A gripper's pinion moves two fingers apart; each finger has one of these between its guide blocks and its carrier. Datum: pinion axis with the finger shut; x is the opening direction, z 0 the blocks' top.

- Pinion: module 0.8, 20 teeth, 20°, from z 0.6 to 4.8. The finger travels 30 mm.
- Two guide blocks, 17 wide about y 13.5, centred at x -14.4 and 8.8. Each has M2 threads, 3 deep, 8 apart in x and 12 in y.
- Finger carrier: sits at z 5, with M3 screws at x 4.5 and 16.5, y 13.5.
- Housing walls: inside at y 23.3 and x 50.8.
- The opposite piece is the same, turned by 180° about the pinion.
- Force at the teeth: 190 N at peak, reversing, with gripping all day.
- 800 a year.

One piece can be rack and mounting plate at once: 5 mm thick, from the blocks to the carrier. Teeth that grip all day need a hard flank, so it is 42CrMo4, milled from flat bar, with the teeth cut and then induction hardened.

Seventeen gaps cover the 30 mm of travel. Since the pinion meets the rack ever farther back as the finger opens, the teeth run out on a tail to x -37. Behind their roots it is 4 mm wide. The 69 N that push the mesh apart, 8 mm out, and the 190 N along the teeth, 3 mm off the tail's middle, together stress it with about 94 MPa.

The blocks' inner threads lie under the teeth except for one, so five M2 screws hold the rack. A lip 1 mm deep lies against the outer sides of both blocks and lines it up with the guides. The back is at y 23, 0.3 from the wall, and the end at x 20 stops 0.8 short of the housing when open. The heads are sunk 2.2, so the carrier sits flat.

CAD program (FreeCAD, mm):

```python
"""Rack."""

import math
import FreeCAD as App
import Part
from FreeCAD import Vector

CLEAR = {2: 2.4, 2.5: 2.9, 3: 3.4, 4: 4.5}
CAP_HEAD = {2: 3.8, 2.5: 4.5, 3: 5.5, 4: 7}
DATUM_H = 1
RAIL_Y = 13.5
BLOCK_X = (-14.4, 8.8)
BLOCK_W = 17
BLOCK_HOLES = (8, 12)
MODULE = 0.8
TEETH = 20
FACE = 5
BACKLASH = 0.06
RACK_GAPS = range(-14, 3)
JAW_X = 20
JAW_SCREWS = [(4.5, RAIL_Y), (16.5, RAIL_Y)]
BLOCK_SCREWS = [(i * BLOCK_HOLES[0] / 2, RAIL_Y + j * BLOCK_HOLES[1] / 2) for i, j in ((-1, 1), (1, 1), (1, -1), (-1, -1))]
RACK_SCREWS = [(at + x, y) for at, count in zip(BLOCK_X, (2, 3)) for x, y in BLOCK_SCREWS[:count]]


def over(z, points):
    """Places on a face that looks up."""
    return [Vector(x, y, z) for x, y in points]


def holes(places, d, depth):
    return [Part.makeCylinder(d / 2, depth, p - Vector(0, 0, depth)) for p in places]


def counterbored(places, d, sink, depth):
    return holes(places, CLEAR[d], depth) + holes(places, CAP_HEAD[d] + 0.5, sink)


def block(x0, x1, y0, y1, z0, z1):
    return Part.makeBox(x1 - x0, y1 - y0, z1 - z0, Vector(x0, y0, z0))


def prism(points, height):
    corners = [Vector(x, y, 0) for x, y in points]
    return Part.Face(Part.makePolygon(corners + corners[:1])).extrude(Vector(0, 0, height))


def round_corners(shape, points, radius):
    edges = [e for e in shape.Edges if any(math.dist((e.CenterOfMass.x, e.CenterOfMass.y), p) < 0.3 for p in points)]
    return shape.makeFillet(radius, edges)


PITCH_R, PRESSURE = MODULE * TEETH / 2, math.radians(20)
RACK_BACK = RAIL_Y + BLOCK_W / 2 + 1
RACK_OUTLINE = [(-37, PITCH_R - MODULE), (8.5, PITCH_R - MODULE), (8.5, 4.8), (JAW_X, 4.8), (JAW_X, RACK_BACK), (-22, RACK_BACK), (-22, 13), (-37, 13)]


def make_rack_blank():
    part = prism(RACK_OUTLINE, FACE)
    part = round_corners(part, [RACK_OUTLINE[4], RACK_OUTLINE[6]], 3.5)
    part = round_corners(part, [RACK_OUTLINE[1]], 1.6)
    part = part.fuse(block(RACK_OUTLINE[5][0], JAW_X - 3.5, RACK_BACK - 1, RACK_BACK, -DATUM_H, 0)).removeSplitter()
    for hole in counterbored(over(FACE, RACK_SCREWS), 2, 2.2, FACE) + holes(over(FACE, JAW_SCREWS), 3, FACE):
        part = part.cut(hole)
    return part


blank, pitch = make_rack_blank(), math.pi * MODULE
half = lambda depth: pitch / 4 + BACKLASH / 2 - depth * math.tan(PRESSURE)
gap = prism([(-half(-MODULE), -MODULE), (half(-MODULE), -MODULE), (half(1.25 * MODULE), 1.25 * MODULE), (-half(1.25 * MODULE), 1.25 * MODULE)], FACE)
part = blank
for k in RACK_GAPS:
    part = part.cut(gap.translated(Vector(k * pitch, PITCH_R, 0)))

result = part.removeSplitter()
Part.show(result)
```
